- Carries a coil round the end of a stator tooth in a servo motor, and keeps the wire from sliding off inward or outward. Both ends of twelve teeth need one: 480,000 a year.
- Datum: the core's end face and the motor axis.
- Tooth: 5.4 mm wide, from 19 to 31.5 mm off the axis; teeth stand 30° apart. Behind each, a 1.7 mm hole in the yoke at 32.3 mm.
- Slot liners, 0.5 mm thick, stand 2 mm out of the core along both flanks.
- Coil head: 0.85 mm wire, piled 1.4 mm high at 19.5 mm from the axis and 4.5 mm at 31 mm.
- At one end of the core a ring-shaped circuit board, 1.2 mm thick, with half-round notches 1.7 mm across in its rim at 32.3 mm, has to be carried clear of the coils.
- Room: from 17.2 mm off the axis (rotor bore) to 34.5 mm (earthed frame). It is 13 mm high at the board's end, for board and leads too; at the other end 8.7 mm, or 10.5 mm where it lies more than 31.2 mm off the axis.
- 130 °C, wire tension, then resin moulded round it.

Wire tension at 130 °C calls for a stiff plastic, so this is moulded in glass-filled PBT, V0 grade. The mould parts at the face that lies on the core.

- **Saddle:** 5.4 mm wide, so it fits between the liners, and 2.5 mm high, so it tops their 2 mm ends. Its upper edges have a 0.5 mm radius for the wire.
- **Outer cheek:** the coil reaches 2.5 + 4.5 = 7.0 mm above the core there; the cheek is 7.6 mm high. At 14 mm wide it leaves 2.8 mm to the next one.
- **Inner cheek:** 4.4 mm high, against 3.9 mm of coil. It starts at 18 mm, 0.8 mm behind the bore.
- **Pegs:** a 1.5 mm peg below enters the yoke's 1.7 mm hole and places the piece. It is 0.2 mm loose and doesn't grip, so a jig has to press the outer cheek down on the core until the first turns hold the piece. One above, on a 2.4 mm boss, locates the board at cheek height.

One shape serves both ends, so one tool makes all of them.

The part in CadQuery (millimetres):

```python
"""Tooth insulator. Caps one end of a tooth, between the ends of its two liners."""

import cadquery as cq

TOOTH_W = 5.4
TIP_BACK = 19
YOKE_FACE = 31.5
PEG_CIRCLE = 64.6
PEG_D = 1.5
PEG_L = 2.5
PEG_BOSS_D = 2.4
LINER_OVERHANG = 2
SADDLE_R, CHEEK_T, INNER_CHEEK, OUTER_CHEEK = 0.5, 1, (7.2, 4.4), (14, 7.6)  # cheeks: width and height
SADDLE_T = LINER_OVERHANG + SADDLE_R
RING_BOARD_T = 1.2
PIN_DRAFT = 0.5


def outer_cheek(draft):
    """The cheek that holds a coil off the frame, with the boss and pin that carry the connection board."""
    width, height = OUTER_CHEEK
    profile = (
        cq.Sketch()
        .push([(YOKE_FACE + CHEEK_T / 2, 0)])
        .rect(CHEEK_T, width)
        .reset()
        .push([(PEG_CIRCLE / 2, 0)])
        .circle(PEG_BOSS_D / 2)
        .reset()
        .clean()
    )
    pin = cq.Workplane(origin=(PEG_CIRCLE / 2, 0, height)).circle(PEG_D / 2).extrude(RING_BOARD_T)
    return cq.Workplane().placeSketch(profile).extrude(height, taper=draft).union(pin)


inner_cheek = (
    cq.Workplane(origin=(TIP_BACK - CHEEK_T / 2, 0, 0))
    .rect(CHEEK_T, INNER_CHEEK[0])
    .extrude(INNER_CHEEK[1], taper=PIN_DRAFT)
)
saddle = (
    cq.Workplane(origin=(TIP_BACK - CHEEK_T / 2, 0, 0))
    .box(YOKE_FACE - TIP_BACK + CHEEK_T, TOOTH_W, SADDLE_T, centered=(False, True, False))
    .edges("|X and >Z")
    .fillet(SADDLE_R)
)
peg = (
    cq.Workplane(origin=(PEG_CIRCLE / 2, 0, -PEG_L))
    .circle(PEG_D / 2)
    .extrude(PEG_L)
    .faces("<Z")
    .edges()
    .chamfer(0.3)
)

result = outer_cheek(PIN_DRAFT).union(inner_cheek).union(saddle).union(peg)
```
